A drive backplane in our server must lift out by hand, without tools. Design its carrier, which also guards the board's back.

Datum: the board's rear face, x rearward; y from the centreline; z from the tray's underside.
- Board: 1.6 thick, y ±83, z 29.5 to 45.8; holes for 2.2 mm tapping screws at y ±60, z 34. A cable socket on its back fills y -26 to 12.
- Tray walls: inner faces y ±93, 1 mm thick. Each has a window, z 39 to 42.5, and a notch open upward from z 45, both from x = -13.6 to 0.5.
- Cage tabs, 10 wide: front faces at x = 1.7, y = -48, -32, 32, 71.5. They must take the push of plugged drives, 40 N each.
- A 5 mm wide channel at y = 0 in front of the board, open above z 46.
- Three earthing clips grip a flange at y = -80, 0, 80: z 46 to 48.2, x -6.1 to 5.9.

50,000 a year.

The clips fix the top flange at 2.2 x 12 mm; everything else hangs from it. The part is one PC-ABS moulding, V0 grade, parted at the face that lies on the board.

At each end the flange turns down into a U-shaped finger, 1.8 mm thick. Its barb reaches 0.8 mm into the wall's window, and its tip stands in the notch, where two fingers can pinch it. If only the 12 mm outer leg bent, the strain would be 1.5 x 1.8 x 0.8 / 12² = 1.5 %; the inner leg bends too and lowers it.

Two skirts, 1.6 mm thick, cover the board's back from y = 27 to 76.5 on each side. They fill the space before the tabs to 0.1 mm, so a drive's push goes through plastic into steel. Between them the cable socket stays free.

Bosses 5.5 mm deep take the screws, and a 4.6 mm tongue centres the part in the channel.

CAD program (FreeCAD, mm):

```python
"""Backplane cover. It carries the backplane, and lifts out with it when the latches at its two ends are pinched.

x is measured from the server's front: the board's rear face, the brief's datum, lies at x = 137.1. y and z are the brief's.
"""

import math

import FreeCAD as App
import Part
from FreeCAD import Vector

HEIGHT = 50.35
SIDES = (1, -1)
SHEET = 1
HALF = 94
INSIDE, WALL_TOP = HALF - SHEET, HEIGHT - SHEET
BAY_Y = 42.5
BAY_Z = (28, WALL_TOP - SHEET)
BACKPLANE_X, BACKPLANE_HALF, BACKPLANE_Z, BACKPLANE_SCREWS, BACKPLANE_SCREW_Z = 135.5, 83, (29.5, 45.8), (-60, 60), 34
SKIRT_Y = (27, 76.5)
SKIRT_T = 1.6
CAP_LATCH_X, CAP_BARB_Z = 124, 42.5
CAP_X = (131, 143)
CAP_Z = (46, 48.2)
SAS_Y = 4.8
CARD_T = 1.6
DRAFT = 0.6
SLOPE = math.tan(math.radians(DRAFT))


def inset(points, distance):
    """The corners of a convex, counterclockwise (y, z) outline, with its sides moved inwards."""
    corners = [Vector(0, y, z) for y, z in points]
    moved = []
    for i, corner in enumerate(corners):
        following = corners[(i + 1) % len(corners)]
        a = Vector(1, 0, 0).cross((corner - corners[i - 1]).normalize())
        b = Vector(1, 0, 0).cross((following - corner).normalize())
        p = corner + (a + b) * (distance / (1 + a.dot(b)))
        moved.append((p.y, p.z))
    return moved


def drafted(points, x, length):
    """A prism along x that narrows away from its (y, z) outline at x."""
    wires = []
    for end, outline in ((x, points), (x + length, inset(points, abs(length) * SLOPE))):
        corners = [Vector(end, y, z) for y, z in outline]
        wires.append(Part.makePolygon(corners + corners[:1]))
    return Part.makeLoft(wires, True, True)


def rectangle(y, z, width, height):
    """The corners of a rectangle centred on (y, z)."""
    w, h = width / 2, height / 2
    return [(y - w, z - h), (y + w, z - h), (y + w, z + h), (y - w, z + h)]


def screw_cone(d, y):
    """A drafted round, 5.5 long, on the back of the cover at a backplane screw."""
    return Part.makeCone(d / 2, d / 2 - 5.5 * SLOPE, 5.5, Vector(back, y, BACKPLANE_SCREW_Z), Vector(1, 0, 0))


back, t, leg, wall = BACKPLANE_X + CARD_T, 1.8, BACKPLANE_HALF + 0.2, INSIDE - 0.5
low, top, barb = BAY_Z[0] + 1, CAP_Z[1], CAP_BARB_Z
depth = back - CAP_LATCH_X

# The latch is a U-shaped spring: a block with two barbs, hollowed from above
latch_block = [(leg, top - 0.3), (leg, low + 2), (leg + 2, low), (wall - 2, low), (wall, low + 2), (wall, top - 0.3)]
lower_barb = [(wall - 1.3, barb - 5.4), (INSIDE + 0.8, barb - 0.6), (INSIDE + 0.8, barb), (wall - 1.3, barb)]
upper_barb = [(wall - 2.6, top - 4.1), (INSIDE + 0.8, top - 2), (INSIDE + 0.8, top), (wall - 2.6, top)]
hollow = [(leg + t, top + 1), (leg + t, low + t + 1), (leg + t + 1, low + t),
          (wall - t - 1, low + t), (wall - t, low + t + 1), (wall - t, top + 1)]

latch = drafted(latch_block, back, -depth)
for points in (lower_barb, upper_barb):
    latch = latch.fuse(drafted(points, back, -depth))
# The hollow is widest at the latch's front face
latch = latch.cut(drafted(inset(hollow, -depth * SLOPE), CAP_LATCH_X, depth))

# The cap narrows both ways from its parting line
cap_width, cap_height = 2 * (leg + t) - 0.4, CAP_Z[1] - CAP_Z[0]
cap = rectangle(0, (CAP_Z[0] + CAP_Z[1]) / 2, cap_width, cap_height)
cover = drafted(cap, back, CAP_X[0] - back)
cover = cover.fuse(drafted(cap, back, CAP_X[1] - back))

# The tongue centres it in the channel in front of the board
cover = cover.fuse(
    drafted(rectangle(0, CAP_Z[0] - 0.75, 4.6, 2.5), BACKPLANE_X - 0.3, CAP_LATCH_X - (BACKPLANE_X - 0.3))
)

cover = cover.fuse(latch).fuse(latch.mirror(Vector(0, 0, 0), Vector(0, 1, 0)))

skirt_z = (BACKPLANE_Z[0] + 0.5, CAP_Z[0] + 1)
for s in SIDES:
    skirt = Part.makeBox(
        SKIRT_T, SKIRT_Y[1] - SKIRT_Y[0], skirt_z[1] - skirt_z[0],
        Vector(back, min(s * SKIRT_Y[0], s * SKIRT_Y[1]), skirt_z[0]),
    )
    corners = [e for e in skirt.Edges if e.BoundBox.XLength > SKIRT_T / 2]
    corners = [e for e in corners if e.BoundBox.YLength < 0.1 and e.BoundBox.ZLength < 0.1]
    cover = cover.fuse(skirt.makeFillet(1, corners))
    cover = cover.cut(drafted(rectangle(s * BAY_Y + SAS_Y, top - 1, 7, 4), CAP_X[0], 3.5))

for y in BACKPLANE_SCREWS:
    cover = cover.fuse(screw_cone(5.2, y)).cut(screw_cone(1.8, y))

result = cover.removeSplitter()
Part.show(result)
```
